The fuel tube of a model engine joins its carburettor through this fitting.
- A hollow brass screw clamps it against the carburettor. The screw is 5 mm in diameter, with a 4.2 mm waist and one 1.2 mm inlet hole level with the middle of the fitting.
- The clamped space is 4 mm high, between two sealing washers of 5.1 mm bore and 8 mm outside.
- The tube is soft, with a 2.4 mm bore. It must stay on without a clip at 0.1 bar, under vibration.
- The tube may lead off in any direction that clears the carburettor's air mouth and the filter on it, chosen when the screw is tightened. The mouth is 14.6 mm across, and its axis is about 16 mm from the screw's.
- Fuel is methanol, nitromethane and oil.
- Make 20,000 a year.

A ring with a side nipple can be turned to any heading before it is clamped, except towards the air mouth: the nipple reaches 10 mm from the screw's axis, and the mouth's wall is about 9 mm away. PA6 stands the fuel, though methanol swells and softens it, and injection moulding gives ring, barb and fuel passage in one shot, with a side core for the passage.

The ring is 4 mm high and 8 mm across, to match the washers, with a 5.1 mm bore. Round the screw's 4.2 mm waist this leaves a gap of 0.45 mm, through which fuel reaches the inlet hole at any heading.

The nipple ends 10 mm from the centre. Its neck is 2.8 mm and its barb 3.7 mm, so the 2.4 mm tube stretches by half and grips behind the barb. The end tapers to 2.5 mm, to start the tube. The passage widens outward from 1.3 to 1.5 mm, so the core pulls out.

Nylon creeps under a steady clamp load, so the screw may need tightening again after the first runs.

CAD program (OpenSCAD, mm):

```openscad
// Banjo.

$fn = 96;

BANJO_D = 8;
BANJO_H = 4;
NIPPLE_END = 10;
NIPPLE_BORE = [[0.65, 2.3], [0.75, NIPPLE_END]];  // [radius, x]

r = BANJO_D / 2;
h = BANJO_H / 2;
eps = 0.01;

// Revolves a profile of [radius, x] points around the X axis.
module revolve_x(points) {
    rotate([0, 90, 0])
        rotate_extrude()
            polygon(points);
}

module nipple() {
    revolve_x([
        [0, 3],
        [1.4, 3],
        [1.4, NIPPLE_END - 3.4],
        [1.85, NIPPLE_END - 3.3],
        [1.85, NIPPLE_END - 2],
        [1.25, NIPPLE_END],
        [0, NIPPLE_END],
    ]);
}

module nipple_bore() {
    r_out = NIPPLE_BORE[1][0];
    x_in = NIPPLE_BORE[0][1];
    x_out = NIPPLE_BORE[1][1];
    revolve_x([
        [0, x_in],
        NIPPLE_BORE[0],
        NIPPLE_BORE[1],
        [r_out, x_out + eps],
        [0, x_out + eps],
    ]);
}

module banjo() {
    difference() {
        union() {
            rotate_extrude()
                polygon([[0, -h], [r - 0.1, -h], [r, 0], [r - 0.1, h], [0, h]]);
            nipple();
        }
        cylinder(d = 5.1, h = BANJO_H + 2 * eps, center = true);
        nipple_bore();
    }
}

banjo();
```
